Before coils are lowered over a transformer's core limb, its loose steel sheets must be held together as one bundle.

- The limb's section is stepped: widths of 150, 135, 120, 100, 80 and 65 mm, out to total stacks of 75, 112, 134, 154, 168 and 176 mm.
- The coil's bore passes the limb's corners with 3.5 mm of room. At least 2.5 mm must remain.
- Four holding places, at ±60 and ±180 mm from the limb's middle, each with up to 50 mm of height.
- The limb's flux induces 7.7 V in any closed loop round it.
- It stays in place for life, in oil at up to about 100 °C.
- Twelve per transformer, 7,200 a year.

A metal strap is ruled out at once: closed round the limb, it would be a shorted turn at 7.7 V. Resin glass tape insulates, bears hot oil and is strong in tension.

It is wound taut on the stacked limb and cured there, so it fits each stack's true size and needs no buckle. Pulled tight, the tape runs straight from corner to corner and bridges the steps between the packets. It presses on every packet's edge this way, and the corners share the load.

The band is 0.5 mm thick, which leaves 3 mm of the 3.5 mm for the coil to pass. It is 30 mm wide.

The model, in build123d:

```python
"""Limb band. Wound taut over the packets' corners while the limb is still clamped on the stacking table."""

from build123d import *

PACKETS = ((150, 75), (135, 112), (120, 134), (100, 154), (80, 168), (65, 176))  # strip width, stack over both sides
LIMB_BAND_W = 30
LIMB_BAND_T = 0.5


def outline(points, plane=Plane.XY):
    """A face through (u, v) corners; a third number rounds that corner, or chamfers it if negative."""
    with BuildSketch() as sketch:
        turn = sum(a[0] * b[1] - b[0] * a[1] for a, b in zip(points, [*points[1:], points[0]]))
        Polygon(*[p[:2] for p in (points if turn > 0 else points[::-1])], align=None)
        for u, v, size in (p for p in points if len(p) == 3):
            (fillet if size > 0 else chamfer)(sketch.vertices().sort_by_distance((u, v, 0))[0], abs(size))
    return plane * sketch.sketch.face()


def mirrored(half):
    """The corners of an outline that is symmetric about u = 0."""
    return half + [(-p[0], *p[1:]) for p in half[::-1] if p[0]]


quarter = [(stack / 2, width / 2) for width, stack in PACKETS]
corners = outline(mirrored(quarter + [(x, -y) for x, y in quarter[::-1]]))
with BuildPart() as part:
    with BuildSketch():
        offset(corners, LIMB_BAND_T)
        add(corners, mode=Mode.SUBTRACT)
    extrude(amount=LIMB_BAND_W / 2, both=True)

result = part.part
```
